This upright guides a hand-cranked lift in a portable stand. x points forward and y sideways from the lift screw's axis.

- Two 15 mm rails with M3 screws at 60 mm pitch lie at y = ±36, their backs at x = -23.5. They must be straight and parallel. They are 560 long and reach 4.5 into pockets in foot and cap, which also clear the blocks at the ends of the travel.
- The slider is 46 mm high and travels 500, above a 5 mm buffer. Its blocks fill the space from the rails to x = 0.5.
- A 6 mm plate on it passes out sideways at x = 20.5 to 26.5. A separate cover closes the front from x = 27.
- The outer carriage leaves y = ±66 free.
- Foot and cap fix with M6 at x = -26 and 12, y = ±58.5, and 4 mm dowels at x = -27.5, y = ±48.
- A scale strip 15 wide and 0.8 thick needs a place on one side.
- A handle, a control box and a lock knob go on the back, and two conduit clips on the +y side at x = -16.5.
- Moments: 33 N m sideways, 21 N m forward. Dusty workshop.
- 200 a year.

The slider's height, travel and buffer add up to 551 mm, and the section is constant over all of it. 200 a year make 110 m, enough for an extrusion in 6063-T6, sawn to length.

The section is an open C, 130 mm wide with 4 mm walls at the back. It ends at x = 20, which leaves 0.5 mm behind the moving plate. Thick corners take the M6 end threads, 16 mm deep, and the thick back beside the rails takes the pressed dowels.

An extruded face isn't true enough for rails. Their seats come 0.5 mm proud and are milled in one set-up with both ends and the rail threads. Each seat has a milled edge 2.5 mm high at y = ±28.5; pushing the rails against these makes them parallel.

The sides hold a recess 0.8 deep, so the scale lies flush. Drilled holes in the back take a handle, a control box and a lock knob. The surface is anodised.

The model, in CadQuery:

```python
"""Column, standing on z = 0. The heights of handle, box, knob, clips and spare holes are given from the stand's underside, COLUMN_Z lower."""

from math import dist
import cadquery as cq

PITCH = {3: 0.5, 6: 1}
TAP_DRILL = {3: 2.5, 6: 5}
CLEAR = {6: 6.6}
LEAD_IN = 0.4
PIN_PRESS = 0.02
BASE_H = 100
FOOT_T = 8
COLUMN_W, COLUMN_L = 72, 130
COLUMN_H, CORNER_R = 551, 3
COLUMN_Z = BASE_H + FOOT_T
BACK_X, SIDE_Y = -COLUMN_W / 2, COLUMN_L / 2
SLOT_FROM = 20
LAND_Y, CHANNEL_Y = 20.5, 58
CHANNEL_DEEP, CHANNEL_FLANK = 4, 3
FLUTE_FROM, FLUTE_TO, FLUTE_DEEP = -13, -4, 1.5
GROOVE_X, GROOVE_W = -21.5, 2.5
COLUMN_WALL, PAD_X, PAD_Y = 4, -23.5, 26  # inside
BOSS_X, BOSS_Y = 5, 53.6
COLUMN_PORTS = [(x, s * 58.5) for x in (-26, 12) for s in (-1, 1)]
COLUMN_DOWELS = [(-27.5, s * 48) for s in (-1, 1)]  # hold foot and cap, and so the lift screw, in line with the rails
DOWEL_D = 4
DOWEL_IN = 7
RAIL_W, SEAT_STOCK = 15, 0.5  # the rails' seats are extruded this much proud, and milled
LIFT_RAIL_Y = 36
LIFT_RAIL_PITCH = 60
LIFT_RAIL_HOLES = [COLUMN_H / 2 + (k - 4.5) * LIFT_RAIL_PITCH for k in range(10)]
DATUM_Y, DATUM_H, LIFT_SEAT_W = LIFT_RAIL_Y - RAIL_W / 2, 2.5, 17  # each rail is pushed against a milled edge
LOCK_Z = 648
SCALE_T, LIFT_SCALE_X, LIFT_SCALE_W = 0.8, 3.5, 15
COLUMN_HANDLE_PITCH = 90
COLUMN_HANDLE_Z = 555
SPARE_HOLES = [(BACK_X + CHANNEL_DEEP, s * LIFT_RAIL_Y, 587) for s in (-1, 1)] + [(BACK_X, 0, 507), (BACK_X, 0, 151)]  # through the middle two the lift screw is oiled
BOX_Z = 243
BOX_BOLTS = [(s * 12, z) for s in (-1, 1) for z in (23, 165)]
CLIP_BOLT_X = -16.5
CLIP_Z = (290, 415)
SIDES = (-1, 1)


def hole(places, *profile):
    """Solids of revolution through (radius, z) points, one at each place, with z out of the face."""
    tool = cq.Workplane("XZ").polyline([(0, 0), *profile]).close().revolve(360, (0, 0, 0), (0, 1, 0)).val()
    return places.eachpoint(lambda loc: tool.moved(loc), True)


def drilled(places, d, deep):
    return places.circle(d / 2).extrude(-deep)


def tapped(places, size, deep):
    """A blind thread, drilled three pitches deeper."""
    core = TAP_DRILL[size] / 2
    floor = deep + 3 * PITCH[size]
    return hole(places, (size / 2, 0), (size / 2, -deep), (core, -deep), (core, -floor), (0, -floor - 0.6 * core))


def dowel_hole(places, d, deep):
    """A reamed blind hole with its lead-in, for a dowel that is pressed in so deep."""
    r, floor = (d - PIN_PRESS) / 2, deep + 1
    return hole(places, (r + LEAD_IN, 0), (r, -LEAD_IN), (r, -floor), (0, -floor - 0.6 * r))


def rounded(points, radii):
    """A closed wire through the points, with a radius at each corner."""
    outline = cq.Wire.makePolygon([cq.Vector(x, y, 0) for x, y in points], close=True)
    for radius in sorted(set(radii) - {0}):
        chosen = [p for p, r in zip(points, radii) if r == radius]
        corners = [v for v in outline.Vertices() if any(dist(v.toTuple()[:2], p) < 1e-4 for p in chosen)]
        outline = outline.fillet2D(radius, corners)
    return outline


def column_back():
    """The outside of the column from the middle of its back to the end of the flute on its +y side, with the radii."""
    floor, flute = BACK_X + CHANNEL_DEEP, SIDE_Y - FLUTE_DEEP
    back = [((BACK_X, LAND_Y), 3), ((floor, LAND_Y + CHANNEL_FLANK), 3.5), ((floor, CHANNEL_Y - CHANNEL_FLANK), 3.5), ((BACK_X, CHANNEL_Y), 3), ((BACK_X, SIDE_Y), CORNER_R)]
    notch = [((GROOVE_X - GROOVE_W / 2, SIDE_Y), 0.5), ((GROOVE_X - GROOVE_W / 2, flute), 0.5), ((GROOVE_X + GROOVE_W / 2, flute), 0.5), ((GROOVE_X + GROOVE_W / 2, SIDE_Y), 0.5)]
    side = [((FLUTE_FROM, SIDE_Y), 1), ((FLUTE_FROM + FLUTE_DEEP, flute), 3.5), ((FLUTE_TO - FLUTE_DEEP, flute), 3.5), ((FLUTE_TO, SIDE_Y), 1)]
    return back + notch + side


def both_sides(half):
    whole = half + [((x, -y), r) for (x, y), r in reversed(half)]
    return rounded(*zip(*whole))


def column_section():
    """As extruded."""
    inner, sunk_y = SIDE_Y - COLUMN_WALL - 0.5, SIDE_Y - SCALE_T
    pad, rib, rib_y = PAD_X + SEAT_STOCK, PAD_X + DATUM_H, DATUM_Y + SEAT_STOCK
    left, right = LIFT_SCALE_X - 0.3, LIFT_SCALE_X + LIFT_SCALE_W + 0.3
    return both_sides(column_back() + [
        ((left, SIDE_Y), 0), ((left, sunk_y), 0), ((right, sunk_y), 0), ((right, SIDE_Y), 0), ((SLOT_FROM, SIDE_Y), 0.5), ((SLOT_FROM, BOSS_Y), 1), ((BOSS_X, BOSS_Y), 1), ((BOSS_X, inner), 2),
        ((PAD_X + 4, inner), 2), ((PAD_X + 4, BOSS_Y), 1), ((pad, BOSS_Y), 0.5), ((pad, rib_y), 0.4), ((rib, rib_y), 0.4), ((rib, PAD_Y), 0.5), ((PAD_X, PAD_Y), 1),
        ((BACK_X + COLUMN_WALL, LAND_Y - 3), 3)])


floor = BACK_X + CHANNEL_DEEP
column = cq.Workplane("XY").add(column_section()).toPending().extrude(COLUMN_H)
column = column.cut(
    cq.Workplane("XY")
    .pushPoints([(PAD_X + DATUM_H / 2, s * (DATUM_Y + LIFT_SEAT_W / 2)) for s in SIDES])
    .rect(DATUM_H, LIFT_SEAT_W)
    .extrude(COLUMN_H)
)

top = cq.Workplane("XY", origin=(0, 0, COLUMN_H))
bottom = cq.Workplane(cq.Plane(origin=(0, 0, 0), xDir=(1, 0, 0), normal=(0, 0, -1)))
for end in (top, bottom):
    column = column.cut(tapped(end.pushPoints(COLUMN_PORTS), 6, 16))
    column = column.cut(dowel_hole(end.pushPoints(COLUMN_DOWELS), DOWEL_D, DOWEL_IN))

seats = cq.Workplane("YZ", origin=(PAD_X, 0, 0))
column = column.cut(tapped(seats.pushPoints([(s * LIFT_RAIL_Y, z) for s in SIDES for z in LIFT_RAIL_HOLES]), 3, 5.3))

# on the back, local x is up and local y is along y
channel = cq.Workplane("ZY", origin=(floor, 0, 0))
back = cq.Workplane("ZY", origin=(BACK_X, 0, 0))
column = column.cut(drilled(channel.pushPoints([(COLUMN_HANDLE_Z - COLUMN_Z, s * COLUMN_HANDLE_PITCH / 2) for s in SIDES]), 6, PAD_X + SEAT_STOCK - floor))
for x, y, z in SPARE_HOLES:
    column = column.cut(drilled(cq.Workplane("ZY", origin=(x, y, z - COLUMN_Z)), 4, PAD_X - floor))
column = column.cut(drilled(back.pushPoints([(BOX_Z + z - COLUMN_Z, y) for y, z in BOX_BOLTS]), 4, COLUMN_WALL))
column = column.cut(drilled(back.pushPoints([(LOCK_Z - COLUMN_Z, 0)]), CLEAR[6], COLUMN_WALL))

# on the side, local x is up and local y is along x
side = cq.Workplane("ZX", origin=(0, SIDE_Y, 0))
column = column.cut(drilled(side.pushPoints([(z - COLUMN_Z, CLIP_BOLT_X) for z in CLIP_Z]), 4, SIDE_Y - BOSS_Y))

result = column
```
